- Carries a touch screen that turns 180° and tilts.
- Datum: the top face of a fixed steel collar, on its axis. Its bore is 24.1 mm, 26 mm deep and open below.
- The collar has an M6 retaining screw and an M5 thumb screw, both pointing inward 11 mm below the datum.
- A curved slot in the collar's top, 16 mm from the axis and 5 mm deep, runs from the front 180° anticlockwise, seen from above, and takes a 4 mm stop pin.
- The screen hangs on two arms, 29.2 mm apart inside, with a 1.6 mm friction lining on each. Their M6 hinge bolt lies 33 mm above the datum. A 4 mm pin, 10.5 mm straight above the bolt, limits the tilt.
- One 4 mm cable comes up through the collar and leaves at the back.
- A user may push the screen's top edge, 185 mm above the hinge, with 100 N.
- 200 a year.

Most of the stalk is round about the turning axis, so it is turned from 6061-T6 bar, then milled and drilled.

A 24 mm spigot fills the collar. One groove, 6.4 mm wide and 20 mm across, takes both screws: the retainer runs in it, and the thumb screw clamps on its floor. A smaller groove below holds a rubber ring that adds friction. The 14 mm bore leaves the section at the wide groove weakest: 100 N × 229 mm gives about 38 MPa.

Above the collar the body is 40 mm across and ends in a dome round the hinge axis. Flats 26 mm apart fit between the two linings. The cable goes up the bore and out through a 12 mm hole at the back, below the hinge. Reamed holes hold the two stop pins. The stalk is powder coated on its body only. The spigot with its grooves, the shoulder above it, the flats and the holes for the bolt and the pins are masked: a coat of 0.06 mm would make the spigot 24.12 mm, too thick for the 24.1 mm bore.

CAD program (FreeCAD, mm):

```python
"""Screen stalk. z is the turning axis, and the datum, the collar's top face, lies at z = 922; the back is at +y."""

import math
import FreeCAD as App
import Part
from FreeCAD import Vector

BEAM_Z = 858
HINGE_Z = 955  # tilt axis of the screen
SIDES = (-1, 1)
WALL = 2
DOWEL = 0.02
BEAM = 80
COLLAR_H = 24
EDGE = 0.5
STALK_D, STALK_SPIGOT, STALK_BORE, STALK_FLATS, STALK_PIN_R, TILT_PIN_R = 40, 24, 14, 26, 16, 10.5
STALK_PIN, TILT_DOWEL = (4, 14), (4, 36)


def polar(r, angle, about=(0, 0)):
    return about[0] + r * math.cos(math.radians(angle)), about[1] + r * math.sin(math.radians(angle))


def drilled(holes):
    """What drills take away, for holes of (mouth, direction, diameter, depth)."""
    cutters = []
    for mouth, way, d, depth in holes:
        mouth, way = Vector(*mouth), Vector(*way)
        shank = Part.makeCylinder(d / 2, depth + 1, mouth - way, way)
        tip = Part.makeCone(d / 2, 0, 0.3 * d, mouth + way * depth, way)
        cutters.append(shank.fuse(tip))
    return cutters


NX = (-1, 0, 0)
NY = (0, -1, 0)
PZ = (0, 0, 1)
BEAM_TOP = BEAM_Z + BEAM / 2
COLLAR_TOP, STALK_FOOT, STALK_GROOVE_Z, STALK_RING_Z, STALK_PIN_AT = BEAM_TOP + COLLAR_H, BEAM_TOP - WALL, BEAM_TOP + 13, BEAM_TOP + 3, 270
STALK_GROOVES = ((STALK_RING_Z, 2.7, 20.9), (STALK_GROOVE_Z, 6.4, 20))  # middle, width, diameter: for the friction ring and for both screws
STALK = [(STALK_SPIGOT / 2 - EDGE, STALK_FOOT), (STALK_SPIGOT / 2, STALK_FOOT + EDGE), (STALK_SPIGOT / 2, COLLAR_TOP),
         (STALK_D / 2 - EDGE, COLLAR_TOP), (STALK_D / 2, COLLAR_TOP + EDGE), (STALK_D / 2, HINGE_Z)]
STALK_FLATS_Z, STALK_OUTLET_Z, TILT_PIN = HINGE_Z - 21, HINGE_Z - 18, polar(TILT_PIN_R, 90)
STALK_HOLES = [((0, 0, STALK_FOOT), PZ, STALK_BORE, HINGE_Z - 11 - STALK_FOOT), ((0, STALK_D / 2, STALK_OUTLET_Z), NY, 12, STALK_D / 2 - 2),
               ((STALK_FLATS / 2, 0, HINGE_Z), NX, 6.1, STALK_FLATS + 1), ((STALK_FLATS / 2, TILT_PIN[0], HINGE_Z + TILT_PIN[1]), NX, TILT_DOWEL[0] - DOWEL, STALK_FLATS + 1),
               ((*polar(STALK_PIN_R, STALK_PIN_AT), COLLAR_TOP), PZ, STALK_PIN[0] - DOWEL, 12)]

points = [Vector(r, 0, z) for r, z in [(0, HINGE_Z + STALK_D / 2), (0, STALK_FOOT), *STALK]]
r, z = polar(STALK_D / 2, 45, (0, HINGE_Z))
dome = Part.Arc(points[-1], Vector(r, 0, z), points[0]).toShape()
outline = Part.Wire(Part.makePolygon(points).Edges + [dome])
stalk = Part.Face(outline).revolve(Vector(0, 0, 0), Vector(0, 0, 1), 360)

cutters = []
for z, width, d in STALK_GROOVES:
    base = Vector(0, 0, z - width / 2)
    cutters.append(Part.makeCylinder(STALK_D / 2, width, base).cut(Part.makeCylinder(d / 2, width, base)))
for s in SIDES:
    corner = Vector(s * (STALK_FLATS / 2 + 5) - 5, -STALK_D / 2, STALK_FLATS_Z)
    cutters.append(Part.makeBox(10, STALK_D, 2 * STALK_D, corner))
cutters += drilled(STALK_HOLES)

for cutter in cutters:
    stalk = stalk.cut(cutter)

result = stalk.removeSplitter()
Part.show(result)
```
